This insulating body carries a copper conductor through a transformer's tank wall and forms a 200 A insert's socket; 100,000 a year, in 90 °C oil, at 15.2 kV to earth and 125 kV impulse, with 890 N outward and 20 N m on the conductor. From the gasket face, oil side positive, it meets a 65 mm hole, three 3/8 in studs on 111 mm with 15 by 3 mm weld beads, a 63.5 by 77 by 3.2 mm gasket needing 25 to 40 % squeeze, and the conductor: shoulders at 21.1 and 61.5, 14 mm shank with a diamond knurl from 47 to 59 for the torque, 17 mm barrel under 0.3 mm film, 22 mm anchor at 42 to 46. The socket narrows from 43.4 mm at −31.5 to 39.6 at 41.5 round a 25 mm pedestal at 21.4, inside a 67.2 mm collar taking a 75 mm cuff; a semiconducting coat, not drawn, covers the flange and the collar down to −26.2, an 11.8 mm strap that earths it is screwed on at −12, 41.3 from the axis, and 4 mm bail hooks catch each side.

Hot oil, voltage and this volume point to PPS with 40 % glass, injection moulded round the conductor. Even walls govern the shape, since thick ones form voids. The cup is about 3.5 mm thick, and twelve thin ribs fill out to 63.5 mm to centre it in the hole. A ring pocket, open to the oil and divided by the ribs, leaves the collar about 4 mm thick.

The flange is a hollow triangle: a 4 mm plate, 2.7 mm skirts and four webs to each corner, which carry the gasket's push to the studs. Slots 11.1 mm wide at the nut seat accept misplaced studs, and recesses clear their welds. Rims 2.1 mm high stop the squeeze at (3.2 − 2.1) / 3.2 = 34 %.

Notches 9 mm deep from the gasket side break into the hollow below the plate and give the bail its windows without side cores. The strap's boss has a blind 2.5 mm pilot hole that stops 2.2 mm short of the flange's top. Most drafted walls lean 0.6 to 1°.

The model, in build123d:

```python
"""Body."""

from math import radians, tan
from build123d import *

DRAFT, FINE_DRAFT, FILLET = 1, 0.6, 1.5
SLOPE, FINE_SLOPE = tan(radians(DRAFT)), tan(radians(FINE_DRAFT))
PROFILE = Plane.XZ.rotated((0, 0, 105))  # between two ribs
MOUTH_Z, COLLAR_R, COLLAR_LENGTH, COLLAR_ROUND, CUFF_R, CUFF_ROUND = -31.5, 33.6, 22, 3, 39, 2
MOUTH_R, SOCKET_END_R, SOCKET_DEPTH = 21.7, 19.8, 73
PEDESTAL_Z, PEDESTAL_R, PEDESTAL_ROUND = MOUTH_Z + 52.9, 12.8, 2.5
THREAD_D = 9.525
RING_R, RING_WALL, RING_Z = 31.75, 2, 2.8
CUP_FOOT_R, CUP_R, CUP_Z, CUP_ROUND = 25, 23.3, 44, 8
POCKET_Z = MOUTH_Z + 4  # the oil pockets core out the collar
NECK_R, NECK_Z, NECK_ROUND = 10, 47.5, 6
BOSS_R, BOSS_Z = 9.5, 60.3
RIBS, RIB_Z, RIB_FALL, RIB_ROUND = 12, 55.3, 0.3, 15.5
RIB_ROOT, RIB_EDGE = 2.2, 1  # wedge section, at the height of the crown
GUSSET_R = 13.5
POST_R, POST_D, PIP_D, PIP_HEIGHT = 17.7, 3.5, 2, 0.7
CORNERS = (90, 210, 330)
SIDE_R, FLANGE_DEPTH, PLATE, SKIRT = 42, 19.2, 4, 2.7
TIP_TOP_R, TIP_R, TIP_LAND = 61, 67, 2.5
BOLT_R, SLOT_W = 55.5, 11.1
RECESS_R, RECESS_DEPTH = 8.3, 2
RIM_R, RIM_Z, RIM_END_R = 10.8, 2.1, 59.5  # squeezes the transformer's 3.2 gasket by 34%
NOTCH_W, NOTCH_DEPTH, NOTCH_ANGLE = 1.8, 1.6, 45
WINDOW_W, WINDOW_DEPTH, WINDOW_PITCH = 5, 9, 55.5
SEAT_R, WEB, WEB_PITCH = 9.3, 3, 15
CORNER_WEB_PITCHES, WEB_ROOT, WEB_FLARE = (2 * SEAT_R - WEB, 29.5), 1.8, 3.5
EARTH_R, EARTH_Z, EARTH_BOSS_D, PILOT_D = 41.3, -12, 6.6, 2.5
SCREW_LENGTH = 9.5
STUD_D, SHOULDER_Z, STUD_TOP_Z, CHAMFER = 14, 61.5, 86, 1
CONTACT_Z, STUD_TIP_Z = PEDESTAL_Z - 0.3, PEDESTAL_Z - 14  # the insert seats on copper
RELIEF_D, RUN_OUT, RUN_OUT_ROUND = 7.7, 3.2, 0.5  # under the 7.8 bore of a mating thread, which so reaches the shoulder
EDGE_BREAK = 0.2
ANCHOR_D, ANCHOR_ZS, ANCHOR_ROUND, ANCHOR_ROOT = 22, (42, 46), 1.5, 0.8
BARREL_D, BARREL_CONE_ZS = 17, (23, 25.5)  # smooth seat of the seal; it keeps the pedestal's wall near the cup's thickness
SLEEVE_Z, SLEEVE_LENGTH, SLEEVE_T = 27.5, 12, 0.3


def outline(*corners):
    """A face through corners (x, y), rounded where a corner is (x, y, radius)."""
    with BuildSketch(mode=Mode.PRIVATE) as sketch:
        with BuildLine():
            Polyline([c[:2] for c in corners], close=True)
        make_face()
        for x, y, radius in (c for c in corners if len(c) == 3):
            fillet(sketch.vertices().sort_by_distance((x, y))[0], radius)
    return sketch.sketch


def bail_windows():
    """Six notches that break through the skirt into the hollow flange, for the hooks of a bail."""
    with BuildPart(mode=Mode.PRIVATE) as windows:
        with BuildSketch():
            with PolarLocations(SIDE_R, 3, CORNERS[0] + 60), GridLocations(0, WINDOW_PITCH, 1, 2):
                Rectangle(2 * SKIRT + 1.2, WINDOW_W + WINDOW_DEPTH * SLOPE)
        extrude(amount=-WINDOW_DEPTH, taper=DRAFT)
    return windows.part


def stop_rim():
    """The notched rim round a slot: it lands on the tank wall and limits the gasket's squeeze."""
    with BuildPart(mode=Mode.PRIVATE) as rim:
        with BuildSketch() as plan:
            with Locations((RIM_R, 0)):
                SlotCenterToCenter(2 * RIM_R, 2 * RIM_R)
                SlotCenterToCenter(2 * RIM_R, 2 * RECESS_R, mode=Mode.SUBTRACT)
            split(bisect_by=Plane.YZ.offset(RIM_END_R - BOLT_R), keep=Keep.BOTTOM)
            fillet(plan.vertices().group_by(Axis.X)[-1], 1)
        extrude(amount=RIM_Z, taper=DRAFT)
        with BuildSketch(Plane.XY.offset(RIM_Z)):
            with PolarLocations(RECESS_R, 2, 180 - NOTCH_ANGLE, 2 * NOTCH_ANGLE, endpoint=True):
                Rectangle(RECESS_R, NOTCH_W)
        extrude(amount=-NOTCH_DEPTH, taper=DRAFT, mode=Mode.SUBTRACT)
    return rim.part


def flange():
    """The triangular flange; its flat top is the seat of the tank's gasket."""
    run = 20  # of each slot, out past its corner
    cuff_z = MOUTH_Z + COLLAR_LENGTH
    slots = PolarLocations(BOLT_R + run / 2, 3, CORNERS[0]).locations
    with BuildPart(mode=Mode.PRIVATE) as part:
        with BuildSketch(Plane.XY.offset(-FLANGE_DEPTH)):
            RegularPolygon(SIDE_R + FLANGE_DEPTH * SLOPE, 3, major_radius=False, rotation=CORNERS[0])
        extrude(amount=FLANGE_DEPTH, taper=DRAFT)
        # Hollow underside with a nut seat round each slot
        with BuildSketch(Plane.XY.offset(-FLANGE_DEPTH)) as hollow:
            skirt = RegularPolygon(SIDE_R - SKIRT + FLANGE_DEPTH * SLOPE, 3, major_radius=False, rotation=CORNERS[0])
            with Locations(slots):
                SlotCenterToCenter(run, 2 * SEAT_R, mode=Mode.SUBTRACT)
            # Four webs carry the gasket's load to each corner, and flare into the collar
            for pitch in CORNER_WEB_PITCHES:
                with PolarLocations(TIP_R, 3, CORNERS[0]), GridLocations(0, pitch, 1, 2):
                    Rectangle(TIP_R - CUP_FOOT_R, WEB, align=(Align.MAX, Align.CENTER), mode=Mode.SUBTRACT)
            Circle(COLLAR_R - 0.2, mode=Mode.SUBTRACT)
            fillet([v for v in hollow.vertices() if skirt.wire().distance_to(v) < 0.01], 1)
            roots = hollow.vertices().filter_by(lambda v: Vector(v).length < COLLAR_R)
            inner = [v for slot in slots for v in roots.sort_by_distance(slot.position)[:2]]
            for root in roots:
                fillet(hollow.vertices().sort_by_distance(root)[0], WEB_FLARE if root in inner else WEB_ROOT)
        extrude(amount=FLANGE_DEPTH - PLATE, taper=DRAFT, mode=Mode.SUBTRACT)
        # Webs from the collar to the skirt
        with BuildSketch(Plane.XY.offset(-PLATE)):
            with PolarLocations(SIDE_R - 1, 3, CORNERS[0] + 60), GridLocations(0, WEB_PITCH, 1, 2):
                Rectangle(SIDE_R - CUP_FOOT_R, WEB, align=(Align.MAX, Align.CENTER))
        extrude(amount=PLATE - FLANGE_DEPTH + 1, taper=DRAFT)
        # The webs are cut back for the insert's cuff, and run into the collar with a radius
        with BuildSketch(PROFILE):
            add(outline((0, -FLANGE_DEPTH), (CUFF_R, -FLANGE_DEPTH), (CUFF_R - (cuff_z + FLANGE_DEPTH) * SLOPE, cuff_z, CUFF_ROUND),
                        (COLLAR_R - 0.1, cuff_z, COLLAR_ROUND), (COLLAR_R - 0.1, cuff_z - PLATE), (0, cuff_z - PLATE)))
        revolve(mode=Mode.SUBTRACT)
        Hole(RING_R - 1)
        # Open slots, each with a recess for the tank stud's weld
        for width, depth in ((SLOT_W + 2 * FLANGE_DEPTH * SLOPE, FLANGE_DEPTH), (2 * RECESS_R, RECESS_DEPTH)):
            with BuildSketch(), Locations(slots):
                SlotCenterToCenter(run, width)
            extrude(amount=-depth, taper=DRAFT, mode=Mode.SUBTRACT)
        # Sloping corners
        for angle in CORNERS:
            with BuildSketch(Plane.XZ.rotated((0, 0, angle))):
                add(outline((TIP_TOP_R, 0), (TIP_R - TIP_LAND * SLOPE, TIP_LAND - FLANGE_DEPTH),
                            (TIP_R, -FLANGE_DEPTH), (TIP_R + run, -FLANGE_DEPTH), (TIP_R + run, 0)))
            extrude(amount=run, both=True, mode=Mode.SUBTRACT)
        add(bail_windows(), mode=Mode.SUBTRACT)
        rim = stop_rim()
        with PolarLocations(BOLT_R, 3, CORNERS[0]):
            add(rim)
        # Boss for the ground strap's screw
        with BuildSketch(Plane.XY.offset(-PLATE)), Locations((0, EARTH_R)):
            Circle(EARTH_BOSS_D / 2)
        extrude(amount=EARTH_Z + PLATE, taper=DRAFT)
        with BuildSketch(Plane.XY.offset(EARTH_Z)), Locations((0, EARTH_R)):
            Circle(PILOT_D / 2)
        extrude(amount=SCREW_LENGTH + 0.3, mode=Mode.SUBTRACT)
    return part.part


def ribs(first, *crown):
    """Every other rib, from the angle first: drafted blades, trimmed to a turned outline that ends in crown."""
    with BuildPart(mode=Mode.PRIVATE) as blade:
        for z in (POCKET_Z - 1, BOSS_Z):
            root, tip = (t / 2 + (RIB_Z - z) * FINE_SLOPE for t in (RIB_ROOT, RIB_EDGE))
            with BuildSketch(Plane.XY.offset(z)):
                Polygon((BOSS_R - 1, -root), (RING_R + 1, -tip), (RING_R + 1, tip), (BOSS_R - 1, root), align=None)
        loft(ruled=True)
    with BuildPart(mode=Mode.PRIVATE) as part:
        with PolarLocations(0, RIBS // 2, first):
            add(blade.part)
        with BuildSketch(PROFILE):
            add(outline((0, MOUTH_Z), (RING_R, MOUTH_Z), (RING_R, 0),
                        (RING_R - (RIB_Z - RIB_FALL) * FINE_SLOPE, RIB_Z - RIB_FALL, RIB_ROUND), *crown))
        revolve(mode=Mode.INTERSECT)
    return part.part


def socket():
    """The room for the insert: taper, round-bottomed groove and pedestal"""
    bottom, round_r = MOUTH_Z + SOCKET_DEPTH, (SOCKET_END_R - PEDESTAL_R) / 2
    with BuildPart(mode=Mode.PRIVATE) as room:
        with BuildSketch(Plane.XZ):
            add(outline((0, MOUTH_Z - 1), (MOUTH_R + 3, MOUTH_Z - 1), (MOUTH_R + 3, MOUTH_Z), (MOUTH_R, MOUTH_Z, 1),
                        (SOCKET_END_R, bottom, round_r), (PEDESTAL_R, bottom, round_r),
                        (PEDESTAL_R - (bottom - PEDESTAL_Z) * SLOPE, PEDESTAL_Z, PEDESTAL_ROUND), (0, PEDESTAL_Z)))
        revolve()
    return room.part


def moulding():
    """The body with the stud's room filled."""
    plate, room = flange(), socket()
    plain_ribs = ribs(0, (GUSSET_R, RIB_Z), (0, RIB_Z))
    gusset_ribs = ribs(360 / RIBS, (GUSSET_R, RIB_Z), (BOSS_R + 0.2, BOSS_Z - 0.3), (0, BOSS_Z - 0.3))
    bore, mouth_r = RING_R - RING_WALL, COLLAR_R - COLLAR_LENGTH / 2 * FINE_SLOPE
    collar = [(0, MOUTH_Z), (mouth_r, MOUTH_Z, COLLAR_ROUND), (mouth_r - (MOUTH_Z + PLATE) * FINE_SLOPE, -PLATE, FILLET),
              (COLLAR_R + 2 * FILLET, -PLATE), (RING_R, -1)]
    ring = [(RING_R, 0), (RING_R - RING_Z * FINE_SLOPE, RING_Z), (bore, RING_Z)]
    oil_pocket = [(bore - (RING_Z - POCKET_Z) * FINE_SLOPE, POCKET_Z, FILLET), (CUP_FOOT_R, POCKET_Z, FILLET)]
    cup = [(CUP_R, CUP_Z, CUP_ROUND), (NECK_R + 0.5, NECK_Z, NECK_ROUND), (NECK_R, RIB_Z)]
    boss = [(BOSS_R + (BOSS_Z - RIB_Z) * SLOPE, RIB_Z), (BOSS_R, BOSS_Z), (0, BOSS_Z)]
    with BuildPart(mode=Mode.PRIVATE) as part:
        with BuildSketch(PROFILE):
            add(outline(*collar, *ring, *oil_pocket, *cup, *boss))
        revolve()
        add([plain_ribs, gusset_ribs])
        # Ejector posts on the plain ribs
        for d, foot, top in ((POST_D + 0.3, CUP_Z - 3, RIB_Z), (PIP_D, RIB_Z, RIB_Z + PIP_HEIGHT)):
            with BuildSketch(Plane.XY.offset(foot)), PolarLocations(POST_R, RIBS // 2):
                Circle(d / 2)
            extrude(amount=top - foot, taper=DRAFT)
        add(plate)
        add(room, mode=Mode.SUBTRACT)
    return part.part


def make_stud():
    """The conductor. In the moulding its barrel carries the seal, its rounded anchor the pull and its knurl, drawn plain, the torque."""
    r, crest, neck, barrel = STUD_D / 2, THREAD_D / 2, RELIEF_D / 2, BARREL_D / 2
    low, high = ANCHOR_ZS

    def threaded_end(tip, shoulder, way):
        return [(0, tip), (crest - CHAMFER, tip), (crest, tip + way * CHAMFER), (crest, shoulder - way * RUN_OUT),
                (neck, shoulder - way * (RUN_OUT - crest + neck)), (neck, shoulder, RUN_OUT_ROUND),
                (r - EDGE_BREAK, shoulder), (r, shoulder + way * EDGE_BREAK)]

    anchor = [(r, BARREL_CONE_ZS[0], ANCHOR_ROOT), (barrel, BARREL_CONE_ZS[1], ANCHOR_ROOT), (barrel, low, ANCHOR_ROOT),
              (ANCHOR_D / 2, low, ANCHOR_ROUND), (ANCHOR_D / 2, high, ANCHOR_ROUND), (r, high, ANCHOR_ROOT)]
    with BuildPart() as stud:
        with BuildSketch(Plane.XZ):
            add(outline(*threaded_end(STUD_TIP_Z, CONTACT_Z, 1), *anchor, *reversed(threaded_end(STUD_TOP_Z, SHOULDER_Z, -1))))
        revolve()
    return stud.part


def make_seal_sleeve():
    """Three turns of rubbery thermosetting film. Moulding and stoving cure it to both copper and body."""
    with BuildPart() as sleeve:
        with BuildSketch(Plane.XY.offset(SLEEVE_Z)):
            Circle(BARREL_D / 2 + SLEEVE_T)
            Circle(BARREL_D / 2, mode=Mode.SUBTRACT)
        extrude(amount=SLEEVE_LENGTH)
    return sleeve.part


solid, inserts = moulding(), [make_stud(), make_seal_sleeve()]
with BuildPart() as body:
    add(solid)
    add(inserts, mode=Mode.SUBTRACT)

result = body.part
```
